In a strain wave gear this part bends a thin ball bearing into an oval, which presses the gear's teeth into mesh.

- Bearing: 45 mm bore, 9 mm wide, flush with this part's front face (the datum). It must be lifted by 0.5 mm on each side of the long axis and lowered as much on the short one.
- The lift must be available in steps of 0.005 mm, to suit measured gears.
- The bearing must not slide off to the rear. Its turning cage is 48.4 mm across inside at its narrowest.
- A retaining washer rubs on the datum face.
- Behind, a coupling disc drives through a slot 32 mm wide and 2.4 mm deep, with its floor 12.7 mm from the datum. Play there: about 0.015 mm.
- A 26 mm hub passes through, up to 0.2 mm off centre.
- 3.7 N m, 5,000 rpm, grease.
- 2,000 a year, all grades together.

The oval is an ellipse of 46.02 by 44.02 mm: the bearing's 45 mm bore, plus 0.02 mm for a press fit, plus and minus the lift. It is milled, then ground, since grinding is what makes lift grades of 0.005 mm possible. The blank is turned from hardened and tempered 42CrMo4, so no heat treatment follows to disturb the shape.

Behind the 9 mm seat a round shoulder, 47.5 mm across and 1.2 mm thick, stops the bearing. It stands 0.7 mm above the oval even at the lobes, yet stays inside the cage. A small chamfer on the front edge leads the bearing on.

The tenon at the back is 31.985 mm wide and 2.5 mm high, with ground flats parallel to the short axis. It is slightly higher than the slot is deep, so the shoulder never rubs on the disc.

A groove 0.6 mm wide and 0.2 mm deep runs along the foot of the oval and of both flats, where they meet the shoulder. In a plain corner the grinding wheel leaves a radius, which can keep the bearing off the shoulder and jam the slot's edges, which come within 0.1 mm of it. The grooves are milled before the grinding, and leave 1.9 mm of each flat's height to drive the disc.

The bore is 26.6 mm, which lets the cam float 0.3 mm round the hub.

CAD program (build123d, mm):

```python
"""Cam plug. z points to the front, and the datum, the front face, lies at z = 1."""

import math
from build123d import *

BREAK = 0.3
PRESS = 0.02
CUP_GEAR = dict(module=0.6, teeth=100, shift=2.85, thin=0.25, tip=63.4, crown=400, lift=0.5,
                ring_tip=63.2, ring_root=64.8, ring_gap=(1.35, 0.73, 0.43))
CAM_D, WAVE_W, WAVE_INSET = 45, 9, 1.5
CAM_SEAT, CAM_SHOULDER_D = CAM_D + PRESS, 47.5
CUP_FLEX_Z = 2.5
CUP_CAM_Z = CUP_FLEX_Z - WAVE_INSET
FLOAT_BORE = 26.6  # cam and insert float on the hub
TENON_D, TENON_W, TENON_H, TENON_FIT = 40, 32, 2.5, 0.015  # Oldham coupling with ground flats
CAM_RELIEF_W, CAM_RELIEF_DEPTH = 0.6, 0.2  # wheel relief at the foot of the oval and of the flats
CAM_BACK_Z = CUP_CAM_Z - WAVE_W - 1.2
WEB_Z = CAM_BACK_Z - TENON_H
CAM_PLUG = [
    (FLOAT_BORE, CUP_CAM_Z, BREAK), (CAM_SHOULDER_D, CUP_CAM_Z), (CAM_SHOULDER_D, CAM_BACK_Z, BREAK), (TENON_D, CAM_BACK_Z),
    (TENON_D, WEB_Z, BREAK), (FLOAT_BORE, WEB_Z, BREAK)]


def outline(corners):
    """A half section as (radius, level, bend) points; bend is the radius of the arc that leads to the point, + if it turns left."""
    spots, points = [Vector(d / 2, z) for d, z, *_ in corners], []
    for k, (here, (_, _, *edge)) in enumerate(zip(spots, corners)):
        back, ahead = (spots[k - 1] - here).normalized(), (spots[(k + 1) % len(spots)] - here).normalized()
        if not edge:
            points.append((here.X, here.Y, 0))
            continue
        radius = max(-edge[0], 0)
        leg = radius / math.tan(math.radians(back.get_angle(ahead) / 2)) if radius else edge[0]
        start, end = here + back * leg, here + ahead * leg
        points += [(start.X, start.Y, 0), (end.X, end.Y, math.copysign(radius, ahead.cross(back).Z))]
    return points


def section(corners):
    """That half section as a sketch in the XZ plane."""
    points = outline(corners)
    with BuildSketch(Plane.XZ) as half:
        with BuildLine():
            for start, (*end, bend) in zip(points[-1:] + points, points):
                if bend:
                    RadiusArc(start[:2], tuple(end), -bend)
                elif math.dist(start[:2], end) > 1e-6:
                    Line(start[:2], tuple(end))
        make_face()
    return half.sketch


def oval(d, gear):
    """Half axes along x and y of a circle of that diameter, bent by the cam."""
    return d / 2 - gear["lift"], d / 2 + gear["lift"]


def cam_waste(gear, level, relief=0):
    """What is cut off a round blank to leave the oval cam, or a relief of that depth in it."""
    with BuildSketch(Plane.XY.offset(level)) as waste:
        Circle(CAM_SHOULDER_D / 2 + 1)
        Ellipse(*oval(CAM_SEAT - 2 * relief, gear), mode=Mode.SUBTRACT)
    return waste.sketch


def cam_lead_in(gear, level):
    """What the chamfer takes off the cam's front edge."""
    with BuildPart() as rim:
        with BuildSketch(Plane.XY.offset(level)):
            Circle(CAM_SHOULDER_D / 2 + 1)
        extrude(amount=-BREAK)
        with BuildSketch(Plane.XY.offset(level)):
            Ellipse(*oval(CAM_SEAT - 2 * BREAK, gear))
        with BuildSketch(Plane.XY.offset(level - 2 * BREAK)):
            Ellipse(*oval(CAM_SEAT + 2 * BREAK, gear))
        loft(mode=Mode.SUBTRACT)
    return rim.part


def tenon_waste(level, angle, relief=0):
    with BuildSketch(Plane.XY.offset(level)) as waste:
        Circle(TENON_D / 2 + 1)
        Rectangle(2 * TENON_D, TENON_W - TENON_FIT - 2 * relief, rotation=angle, mode=Mode.SUBTRACT)
    return waste.sketch


with BuildPart() as plug:
    revolve(section(CAM_PLUG), Axis.Z)
    extrude(cam_waste(CUP_GEAR, CUP_CAM_Z), -WAVE_W, mode=Mode.SUBTRACT)
    extrude(cam_waste(CUP_GEAR, CUP_CAM_Z - WAVE_W, CAM_RELIEF_DEPTH), CAM_RELIEF_W, mode=Mode.SUBTRACT)
    add(cam_lead_in(CUP_GEAR, CUP_CAM_Z), mode=Mode.SUBTRACT)
    extrude(tenon_waste(CAM_BACK_Z, 0), -TENON_H, mode=Mode.SUBTRACT)
    extrude(tenon_waste(CAM_BACK_Z, 0, CAM_RELIEF_DEPTH), -CAM_RELIEF_W, mode=Mode.SUBTRACT)

result = plug.part
```
